Two battery sockets and a fuse cover in a drone's hub have to stand at a fixed height above the hub floor, and these posts carry them, two to each. The floor is 1.5 mm sheet with 3.4 mm holes, and its upper face is the datum. The undersides of the socket flanges (3 mm thick) and of the cover (1.6 mm) are 37 mm above it, also with 3.4 mm holes; M3 x 8 screws are used throughout. A socket's body leaves 7 mm beside the post's axis; the cover's side wall, which hangs 14 mm below its underside, leaves 6 mm. Pushing or pulling a battery plug puts up to 100 N on a pair. The hub is dry inside. A year's need is 1800.

Length is settled by the two faces, 37 mm. What remains is a section that fits beside the socket and the cover's wall, and can be held while its screws are driven.

Hexagon bar of 6.35 mm across flats does both. Its corners reach 3.7 mm from the axis, inside the 6 mm available at the tighter place, and a spanner stops it turning. The bar is 6061-T6, cut off, faced, drilled and tapped on a lathe.

Each end has an M3 thread 8 mm deep, drilled 1.5 mm further for the tap. An M3 x 8 screw enters 6.5 mm through the floor, 5 mm through a socket flange and 6.4 mm through the cover, so none bottoms. Half of a 100 N push on the 28 mm² around the thread is under 2 MPa, so strength doesn't govern.

The part in FreeCAD (millimetres):

```python
"""Socket post. The pack sockets stand on the floor, so they are wired before the top plate goes on over them. Two more posts carry the fuse's hood."""

import math

import FreeCAD as App
import Part
from FreeCAD import Vector

INCH = 25.4
PITCH = {3: 0.5, 4: 0.7, 5: 0.8, 6: 1.0}  # ISO metric coarse
ARM_Z = 630
HUB_GAP = 42
FLOOR_Z, CEILING_Z = ARM_Z - HUB_GAP / 2, ARM_Z + HUB_GAP / 2
HEX_AF = 0.25 * INCH
SPACER_THREAD = 8
FLANGE_SIZE = (44, 32, 3)
SEAL_SQUEEZED = 2
SOCKET_Z = CEILING_Z - SEAL_SQUEEZED - FLANGE_SIZE[2]
Z = Vector(0, 0, 1)


def tapped(shape, d, at, way, depth):
    """A blind thread, drilled three pitches deeper."""
    shape = shape.cut(Part.makeCylinder(d / 2, depth, at, way))
    return shape.cut(Part.makeCylinder((d - PITCH[d]) / 2, depth + 3 * PITCH[d], at, way))


SOCKET_POST_L = SOCKET_Z - FLOOR_Z
length = SOCKET_POST_L
flats = HEX_AF
d = 3
depth = SPACER_THREAD

radius = flats / 2 / math.cos(math.radians(30))
corners = [
    Vector(radius * math.cos(math.radians(60 * i)), radius * math.sin(math.radians(60 * i)), 0)
    for i in range(6)
]
spacer = Part.Face(Part.makePolygon(corners + corners[:1])).extrude(Z * length)
spacer = tapped(spacer, d, Vector(0, 0, 0), Z, depth)
spacer = tapped(spacer, d, Vector(0, 0, length), Z * -1, depth)

result = spacer
Part.show(result)
```
